A drone carries up to 20 kg in a closed box under its battery cage. Origin on the box's top face, at the aircraft's centre; y aft, depths downward, mm.
- Parcels: up to 250 x 280 x 100.
- Hung by four M6 bolts at x = ±70, y = -58 and 90, through spacers with 12 mm necks. Two metal strips inside spread the load, each held by 4 mm rivets at x = ±52.
- Rear hatch: its gasket surrounds an opening of 280 x 118 with 15 mm corners, centred 171 down. Hinge nuts need 6 mm holes at x = ±82 and ±98, 251 down.
- A bought plug closes a 16 mm hole in the +x wall, y = -93, 165 down.
- Room: 360 wide at the top, 450 from 92 down; ground at 319.
- Landings at 3 g, rain, rough handling.
- 100 a year.

One hollow piece without seams keeps the rain out best. Rotation moulding makes it with a light shell tool, which suits 100 a year, and HDPE stays tough when knocked in frost. The wall is 3 mm. The hatch opening is routed and the holes are drilled afterwards.

The body is 330 x 328 x 175 mm, wide enough for the opening with a flat land round it for the gasket. Its floor stays 52 mm off the ground.

The bolts stand only 70 mm from the middle. A flat lid would hang the side walls 95 mm outside them and sag, so the top narrows in a sloping neck, 196 mm wide at the face. Its sides lead the load up toward the bolts. At 3 g, 62% of 589 N falls on the rear bolts, 183 N each.

Three shallow beads, 4 mm high, stiffen the floor. Edges are rounded 11 mm, which helps the powder to cover them evenly.

The part in build123d (millimetres):

```python
"""Cargo box. Here z runs up from the ground, and the box's top face lies at z = 319; x and y are the brief's."""

import functools
from typing import NamedTuple
from build123d import *

X, Y, Z = Vector(1, 0, 0), Vector(0, 1, 0), Vector(0, 0, 1)
SIDES = (1, -1)
PITCH = {2.5: 0.45, 3: 0.5, 4: 0.7, 5: 0.8, 6: 1.0, 8: 1.25}  # metric coarse threads
LEG_Y = 74
CAGE_Z = (325, 468)
CAGE_FLOOR_T = 2
BOX_X, BOX_Y, BOX_Z, BOX_R, BOX_WALL = 165, (-130, 198), (52, 227), 11, 3
SPACER_T = 4
SPACER_NECK = 12
NECK_FOOT, NECK_HEAD = (138, -106, 171), (98, -84, 132)  # half width, front, rear
BOX_BEADS, BOX_BEAD, BOX_BEAD_H = 3, (270, 50), 4  # stiffen the floor
BOX_TOP = CAGE_Z[0] - CAGE_FLOOR_T - SPACER_T
BOX_BOLT_X = 70
BOX_BOLT_Y = (16 - LEG_Y, 16 + LEG_Y)
RIVET_D = 4
RIVET_X = 52
HATCH_Z = 148
HATCH_OPENING = (280, 118)
HATCH_CORNER = 15
HATCH_RIM = 9
GASKET_W = 8
HINGE_X = 90
HINGE_T = 3
HINGE_HOLES = 16
HINGE_ROWS = (-8.5, 19.5)
PLUG_AT = (-93, 154)
PLUG_HOLE = 16


class Bore(NamedTuple):
    """A hole from a point along a direction. kind: drill, ream, tap or flat (a counterbore or spot face)."""
    at: Vector
    along: Vector
    d: float
    depth: float
    kind: str = "drill"


def pilot_depth(hole):
    """How deep the tap drill goes: two pitches past the thread."""
    return hole.depth + 2 * PITCH[hole.d]


def drill(holes):
    """Cuts the holes out of the part that is being built."""
    cutters = []
    for hole in holes:
        plane = Plane(hole.at, z_dir=hole.along)
        cutters.append(Solid.make_cylinder(hole.d / 2, hole.depth, plane))
        if hole.kind == "tap":
            cutters[-1] = cutters[-1].fuse(Solid.make_cylinder((hole.d - PITCH[hole.d]) / 2, pilot_depth(hole), plane))
    add(cutters, mode=Mode.SUBTRACT)


def block(xs, ys, zs, mode=Mode.ADD):
    low, high = Vector(min(xs), min(ys), min(zs)), Vector(max(xs), max(ys), max(zs))
    add(Solid.make_box(*(high - low), Plane(low)), mode=mode)


def outline(points, radius=0, mode=Mode.ADD):
    """A polygon in the sketch that is being built, with its corners rounded."""
    area = sum(a[0] * b[1] - a[1] * b[0] for a, b in zip(points, [*points[1:], points[0]]))
    face = Face(Wire.make_polygon([Vector(*p) for p in (points if area > 0 else points[::-1])]))
    add(face.fillet_2d(radius, face.vertices()) if radius else face, mode=mode)


BOX_BOLTS = [(s * BOX_BOLT_X, y) for y in BOX_BOLT_Y for s in SIDES]


@functools.cache
def box_body(inset):
    with BuildPart() as body:
        block((inset - BOX_X, BOX_X - inset), (BOX_Y[0] + inset, BOX_Y[1] - inset), (BOX_Z[0] + inset, BOX_Z[1] - inset))
        fillet(body.edges(), BOX_R - inset)
        for (half, front, rear), z in ((NECK_FOOT, BOX_Z[1] - inset), (NECK_HEAD, BOX_TOP - inset)):
            thin = inset * 0.7
            with BuildSketch(Plane.XY.offset(z)):
                outline([(thin - half, front + thin), (half - thin, front + thin), (half - thin, rear - thin), (thin - half, rear - thin)], 22 - thin)
        loft(ruled=True)
        fillet(body.faces().sort_by(Axis.Z)[-1].edges(), 8 - inset)
        deck = body.faces().filter_by(Plane.XY).sort_by(Axis.Z)[1]
        fillet(deck.inner_wires()[0].edges(), 10 + inset)
        with BuildSketch(Plane.XY.offset(BOX_Z[0] + inset)):
            with Locations((0, sum(BOX_Y) / 2)), GridLocations(0, 2 * BOX_BEAD[1], 1, BOX_BEADS):
                RectangleRounded(BOX_BEAD[0] + inset / 2, BOX_BEAD[1] + inset / 2, 20 + inset / 4)
        extrude(amount=BOX_BEAD_H, taper=60, mode=Mode.SUBTRACT)
    return body.part


HINGE_Y = -HATCH_OPENING[1] / 2 - HATCH_RIM - HINGE_T - 0.5  # the pin, from the middle of the opening
WALL_SCREWS, HATCH_SCREWS = ([(s * HINGE_X + u * HINGE_HOLES / 2, HINGE_Y + row) for s in SIDES for u in SIDES] for row in HINGE_ROWS)
BOX_RIVETS = [(s * RIVET_X, y) for y in BOX_BOLT_Y for s in SIDES]
BOX_HOLES = [*[Bore(Vector(x, y, BOX_TOP), -Z, SPACER_NECK + 0.5, BOX_WALL + 1, "flat") for x, y in BOX_BOLTS],
             *[Bore(Vector(x, y, BOX_TOP), -Z, RIVET_D + 0.1, BOX_WALL + 1) for x, y in BOX_RIVETS],
             *[Bore(Vector(x, BOX_Y[1], HATCH_Z + z), -Y, 6, BOX_WALL + 1) for x, z in WALL_SCREWS],
             Bore(Vector(BOX_X, *PLUG_AT), -X, PLUG_HOLE, BOX_WALL + 1, "flat")]


def round_opening(by, mode=Mode.ADD):
    """The hatch's opening in the sketch that is being built, so much larger all round."""
    RectangleRounded(HATCH_OPENING[0] + 2 * by, HATCH_OPENING[1] + 2 * by, HATCH_CORNER + min(by, GASKET_W), mode=mode)


with BuildPart() as box:
    add(box_body(0))
    add(box_body(BOX_WALL), mode=Mode.SUBTRACT)
    with BuildSketch(Plane((0, BOX_Y[1], HATCH_Z), x_dir=X, z_dir=-Y)):
        round_opening(0)
    extrude(amount=BOX_WALL + 1, mode=Mode.SUBTRACT)
    drill(BOX_HOLES)

result = box.part
```
